Every 15 s a robot's arm ends its dip on a shock absorber that pushes up with about 1.6 kN, and this piece carries that absorber on the side of the moving stage. Measured from the middle one of three M8 threads in the stage's side face, which stand in a vertical row at 25 mm pitch, the absorber's axis lies 12 mm out from the face and 54.5 mm toward the slide, pointing down, with an M14 x 1.5 thread. A 45 mm thick air cylinder stands parallel to the stage, its axis 33 mm out and 17 mm toward the slide, and the piece passes along it; setters also move it to lower threads to shorten the dip. The yearly number is 300.

Between stage and cylinder there is 10.5 mm. The arm is therefore a plate only 8 mm thick, which leaves 2.5 mm, and low button heads hold it. Past the cylinder it grows into a 24 mm cube with the absorber's thread through its full height.

The 54.5 mm offset twists the joint with 87 N m. Over 50 mm between the outer screws that is 1.74 kN sideways, or 1.8 kN with the direct load. Friction under an M8 holds about 2.2 kN and under an M6 about 1.4 kN, so M8 it is.

Where the arm is 24 mm high, bending gives 70 MPa and the absorber's sideways offset adds 31 MPa of shear. Repeated every cycle, that is too near the fatigue limit of aluminium, so it is C45, milled from plate. Powder coat keeps off rust. The face on the stage, the seats under the three screw heads and the absorber's nut, and the M14 thread are masked and stay bare: coat in the joint would creep, and screws that clamp only 8 mm would lose their preload and with it the friction.

The part in CadQuery (millimetres):

```python
"""Stop dog."""

import cadquery as cq


def row(count, pitch, middle=0):
    return [middle + (k - (count - 1) / 2) * pitch for k in range(count)]


CLEAR = {3: 3.4, 4: 4.5, 5: 5.5, 6: 6.6, 8: 9, 10: 11}
SHOCK_THREAD = (14, 1.5)
GUIDE = {
    20: dict(high=30),
    15: dict(high=28),
}
UPRIGHT_Y = -15
SLIDE_T = 15
SLIDE_Y = UPRIGHT_Y - GUIDE[15]["high"] - SLIDE_T
SHOCK_Y = SLIDE_Y + SLIDE_T / 2
STAGE_D = 30
STAGE_Y = SLIDE_Y - GUIDE[20]["high"] - STAGE_D / 2
DOG_Y, DOG_T, DOG_W = STAGE_Y - 2, 8, 24  # set forward, so that its screw heads pass the lift cylinder
DOG_SCREWS = [(0, z) for z in row(3, 25)]


def make_stop_dog():
    half, shock, end = DOG_W / 2, SHOCK_Y - DOG_Y, DOG_SCREWS[-1][1] + 10
    upper = [(shock + half, half), (half, half), (half, end), (-half, end)]

    plate = (
        cq.Workplane("YZ")
        .polyline(upper + [(y, -z) for y, z in upper[::-1]])
        .close()
        .extrude(-DOG_T)
    )
    plate = (
        plate.edges("|X")
        .filter(lambda e: abs(e.Center().y - half) < 0.01 and abs(e.Center().z) < half + 0.01)
        .fillet(9)
    )
    plate = plate.edges("|X and (>Z or <Z)").fillet(3)

    block = cq.Workplane("XY").box(DOG_W, DOG_W, DOG_W).translate((-half, shock, 0))
    screws = cq.Workplane("YZ").pushPoints(DOG_SCREWS).circle(CLEAR[8] / 2).extrude(-DOG_T)
    shock_seat = (
        cq.Workplane("XY", origin=(-half, shock, half))
        .circle(SHOCK_THREAD[0] / 2)
        .extrude(-DOG_W)
    )
    return plate.union(block).cut(screws).cut(shock_seat)


result = make_stop_dog()
```
